Two batteries feed eight motors through a pair of conductors in a closed box. Design one conductor; both poles use it.
- Datum: its middle, y along it. The other pole runs parallel, 22 mm away between centres, with at least 6 mm of air between them.
- Battery sockets stand on top at y = ±61, each drawn down by an M6 screw from below.
- Five cable lugs, 11 mm wide with 5.3 mm holes, sit on top at y = 0, ±18 and ±36. Each must come off by itself, from above.
- An insulating carrier lies underneath. Its M4 screws come from below at y = ±46.
- Current: 77 A enters at each end in the hover, 232 A for seconds at full throttle.
- Damp air; the lugs are tinned.
- 240 a year.

Copper carries this current in a small section, so the bar is 14 x 4 mm and 140 mm long. That leaves 8 mm of air to the other pole. Between the sockets, the narrowest section is at a lug's hole: (14 - 5) x 4 = 36 mm², or 2.1 A/mm² in the hover and 6.4 at full throttle. From socket to middle the bar loses about 0.1 W in the hover.

It is laser-cut from plate. The lug holes are drilled to 5 mm for pressed-in M5 studs, so each lug has its own nut on top and nothing turns underneath. The carrier's screws come from below, so their M4 threads are cut in the bar itself; 4 mm gives nearly six turns. The sockets' screws pass through 6.6 mm holes.

Corners are rounded to 3 mm, and tin plating matches the lugs.

CAD program (FreeCAD, mm):

```python
"""Bus bar."""

import FreeCAD as App
import Part
from FreeCAD import Vector

SIDES = (1, -1)
CLEAR = {2.9: 3.2, 3: 3.4, 3.5: 3.9, 4: 4.5, 5: 5.5, 6: 6.6}

BAR_W = 14
BAR_T = 4
BAR_HALF = 70
BAR_SCREW_Y = 46
TERMINALS = (-36, -18, 0, 18, 36)
SOCKET_Y = 61
BAR_HOLES = [*[(y, 5) for y in TERMINALS], *[(s * BAR_SCREW_Y, 4) for s in SIDES]]


def drill(y, d):
    """A cutter for a hole of diameter d through the bar."""
    return Part.makeCylinder(d / 2, BAR_T + 2, Vector(0, y, -1))


bar = Part.makeBox(BAR_W, 2 * BAR_HALF, BAR_T, Vector(-BAR_W / 2, -BAR_HALF, 0))
corners = [e for e in bar.Edges if e.BoundBox.ZLength > BAR_T / 2]
bar = bar.makeFillet(3, corners)

bar = bar.cut([drill(s * SOCKET_Y, CLEAR[6]) for s in SIDES])
bar = bar.cut([drill(y, d) for y, d in BAR_HOLES])

result = bar
Part.show(result)
```
